A rotating brush under a pool robot wipes dirt loose from the floor. This is its wearing surface, and owners must be able to renew it by hand while the brush stays in the robot.

Its core is an 18 mm square bar with 4 mm corner radii and 296 mm of usable length. One face has a lengthwise groove, 2.5 mm deep, 4.8 mm wide at the neck and 6.4 mm at the floor.

- The brush axis runs 29 mm above the pool floor.
- The tunnel round it leaves 32 mm above the axis and 34 mm to each side.
- Speed is 120 rpm, in both directions.
- It must wipe tile and liner without scratching.
- The length is shared by four equal pieces, 40,000 a year in all.

Soft fins wipe without scratching, so the sleeve is moulded in EPDM.

Eight fins reach a radius of 30.5 mm. With the axis at 29 mm they bend 1.5 mm against the floor, and they still clear the tunnel's roof by 1.5 mm. They taper from about 1.8 mm at the root to 0.9 mm at the tip, so the tip gives first. Straight radial fins work the same both ways round.

The change by hand decides the rest. The sleeve is slit along its length, and the slit runs through a dovetail tongue, which leaves two lips. Both hook into the core's groove. A worn sleeve peels off and a new one wraps on, with nothing else removed.

The square inside is 17.7 mm on an 18 mm core, so it sits tight, and the square carries the torque. Each piece is 74 mm long, a quarter of the core.

The model, in build123d:

```python
"""Brush sleeve. It is slit, and its two lips hook into the core's groove: a worn one peels off and a new one wraps on with the brush in place."""

from math import radians, sin, tan
from build123d import *

THIN = 2.0
FIN_R = 30.5
CORE_W = 18
CORE_R = 4
SLEEVE_L = 74
FINS = 8
DOVETAIL, SLEEVE_SLIT = (4.8, 6.4, 2.5), 1.2  # neck, floor and depth of the groove that holds a sleeve's two lips


def polygon(points):
    """An outline through (a, b), or (a, b, radius) where the corner is rounded."""
    spots = [Vector(p[:2]) for p in points]
    with BuildSketch() as sketch:
        with BuildLine():
            ends = []
            for k, (spot, point) in enumerate(zip(spots, points)):
                before, after = (spots[k - 1] - spot).normalized(), (spots[(k + 1) % len(spots)] - spot).normalized()
                half, radius = radians(before.get_angle(after) / 2), point[2] if len(point) > 2 else 0
                ends.append((spot + before * radius / tan(half), spot + after * radius / tan(half)))
                if radius:
                    ThreePointArc(ends[-1][0], spot + (before + after).normalized() * (radius / sin(half) - radius), ends[-1][1])
            for k in range(len(ends)):
                Line(ends[k - 1][1], ends[k][0])
        make_face()
    return sketch.sketch


def mirrored(points):
    """A half outline with its image across the second axis."""
    return [*points, *((-a, *rest) for a, *rest in reversed(points) if a)]


def dovetail(grow=0):
    neck, floor, depth = DOVETAIL
    return polygon(mirrored([(floor / 2 + grow, CORE_W / 2 - depth - grow), (neck / 2 + grow, CORE_W / 2 - 0.8), (neck / 2 + grow, CORE_W / 2 + 1)]))


with BuildPart() as sleeve:
    with BuildSketch():
        RectangleRounded(CORE_W + 2 * THIN, CORE_W + 2 * THIN, CORE_R + THIN)
        with PolarLocations(0, FINS, 180 / FINS):
            Trapezoid(THIN + 0.4, FIN_R, 88.6, rotation=-90, align=(Align.CENTER, Align.MIN))
        RectangleRounded(CORE_W - 0.3, CORE_W - 0.3, CORE_R, mode=Mode.SUBTRACT)
        add(dovetail(-0.05))
        with Locations((0, CORE_W / 2)):
            Rectangle(SLEEVE_SLIT, CORE_W / 2, mode=Mode.SUBTRACT)
    extrude(amount=SLEEVE_L)

result = sleeve.part
```
